In a mechanical thumb for seawater, a link must bend the end joint from 0 to about 80° while the middle joint bends from 0 to 60°. The joints' axes are 28 mm apart, each with a 3 mm pin that crosses the link's plane. With the thumb straight, the link's first 2.5 mm pin stands 5.8 mm behind the middle axis and 3.35 mm beyond it, fixed to the part before that joint. The second stands 4.1 mm in front of the end axis and 3.2 mm beyond it, fixed to the end part. All slots for the link are 2.6 mm wide. The thumb's pad bears 20 N, 24 mm beyond the end axis; 30 links a year are wanted.

The pins set the distance between the eyes: √(9.9² + 27.85²) = 29.56 mm. What remains is to pass the hinge pins and carry the load.

With the thumb straight, the line between the eyes passes only 2.8 mm from the end axis. The pull is therefore 20 × 24 / 2.8 = 171 N. A straight strip 3.4 mm wide would also foul the 3 mm hinge pin, since 1.7 + 1.5 is more than 2.8. So the strip bows 1.8 mm away from it.

The bow adds bending: 171 N × 1.8 mm on a section of 3.4 by 2 mm gives 80 MPa, and the direct pull another 25 MPa. Phosphor bronze sheet bears that easily, resists seawater and runs well on steel pins.

The outline is laser-cut from 2 mm sheet, which leaves 0.3 mm a side in the slots. The eyes are reamed to 2.55 mm, since a laser's edge is too rough for a bearing.

CAD program (CadQuery, mm):

```python
"""Thumb coupler."""

from math import acos, atan2, cos, dist, hypot, radians, sin
import cadquery as cq

COUPLER_T = 2
COUPLER_EYE = 2.55
THUMB = dict(
    links=(28, 28, 37),
    cranks=((6.7, 60), (5.2, 52)), bow=((5, 0), (24.5, -1.8)),
)


def belt(*circles):
    """The outline of a belt round circles (u, v, radius), which are listed anticlockwise."""
    runs = []
    for (u, v, r), (s, t, q) in zip(circles, circles[1:] + circles[:1]):
        out = atan2(t - v, s - u) - acos((r - q) / hypot(s - u, t - v))
        runs.append((out, (u + r * cos(out), v + r * sin(out)), (s + q * cos(out), t + q * sin(out))))
    outline = cq.Workplane("XY").moveTo(*runs[-1][2])
    for (u, v, r), (before, _, _), (out, leave, arrive) in zip(circles, runs[-1:] + runs[:-1], runs):
        half = before + (out - before) % radians(360) / 2
        outline = outline.threePointArc((u + r * cos(half), v + r * sin(half)), leave).lineTo(*arrive)
    return outline.close()


def turned(point, angle):
    a = radians(angle)
    return point[0] * cos(a) - point[1] * sin(a), point[0] * sin(a) + point[1] * cos(a)


def coupler_length(digit):
    """The distance between the coupler's two pins."""
    length, ((r1, a1), (r2, a2)) = digit["links"][1], digit["cranks"]
    rest = turned((0, r2), a2)
    return dist(turned((0, r1), -a1), (rest[0], length + rest[1]))


def coupler_body(digit):
    """Bowed away from the end joint's pin; its first eye is the origin."""
    spine = [(0, 0, 2.3), *((x, y, 1.7) for x, y in digit["bow"]), (coupler_length(digit), 0, 2.3)]
    body = belt(*spine[:2]).extrude(COUPLER_T)
    for pair in zip(spine[1:], spine[2:]):
        body = body.union(belt(*pair).extrude(COUPLER_T))
    return body


digit = THUMB

result = (
    coupler_body(digit)
    .faces(">Z").workplane(origin=(0, 0, COUPLER_T))
    .pushPoints([(0, 0), (coupler_length(digit), 0)])
    .hole(COUPLER_EYE)
)
```
